- Turns with a pipette's lead screw so that a sensor can count its rotation and tell its direction. At least 100 counts a turn, evenly spaced.
- Shaft: 3 mm diameter with a flat 1.0 mm from its centre. The disc may not slip on it.
- It rests on a gear's boss, 5.2 mm across, under a clip 0.6 mm thick and 6 mm across. A fixed plate begins 1.0 mm above the boss and 3.8 mm from the axis.
- Sensor: two light beams 0.8 mm apart along the disc's travel, 5.1 mm from the axis. Its fork is 3 mm wide and closed at 7.1 mm from the axis.
- Up to about 1,350 rpm, indoors, dry.
- 10,000 a year.

Two beams show direction if they sit an odd number of quarter pitches apart. With 0.8 mm as three quarters, the slot pitch is 1.07 mm. At 5.1 mm radius the circle is 32 mm long, which makes 30 slots. Both edges of both beams count, so a turn gives 120 counts.

Stamped stainless sheet, 0.3 mm thick, is opaque and flat, and runs 0.7 mm under the plate. The clip reaches only 3 mm from the axis, so it turns 0.8 mm inside the plate's edge. Slots are 0.53 mm wide, half the pitch, so light and dark last equally long. At the inner slot centres the webs are still 0.46 mm, wider than the sheet is thick, which the punches need.

The outside is 13.2 mm: nearly 0.9 mm of closed rim beyond the slots, and 0.5 mm clear of the fork's end. The hole copies the shaft and its flat with 0.02 mm of clearance, so the disc cannot slip round.

The model, in CadQuery:

```python
"""Encoder disc."""

import cadquery as cq

JOURNAL_D = 3
FLAT = 1
DISC_D, DISC_T, DISC_SLOTS, DISC_SLOT = 13.2, 0.3, 30, (4.75, 5.45, 0.53)  # slot: radii of the centres of its two round ends, width; the sensor's beams are 3/4 of a pitch apart


def flatted_hole(length):
    flat = (
        cq.Workplane("XY")
        .box(2, 4, length, centered=(True, True, False))
        .translate((FLAT + 1.02, 0, 0))
    )
    return cq.Workplane("XY").circle(JOURNAL_D / 2 + 0.02).extrude(length).cut(flat)


inner, outer, width = DISC_SLOT
slots = (
    cq.Workplane("XY")
    .polarArray((inner + outer) / 2, 0, 360, DISC_SLOTS)
    .slot2D(outer - inner + width, width)
    .extrude(DISC_T)
)
disc = (
    cq.Workplane("XY")
    .circle(DISC_D / 2)
    .extrude(DISC_T)
    .cut(slots)
    .cut(flatted_hole(DISC_T))
)

result = disc
```
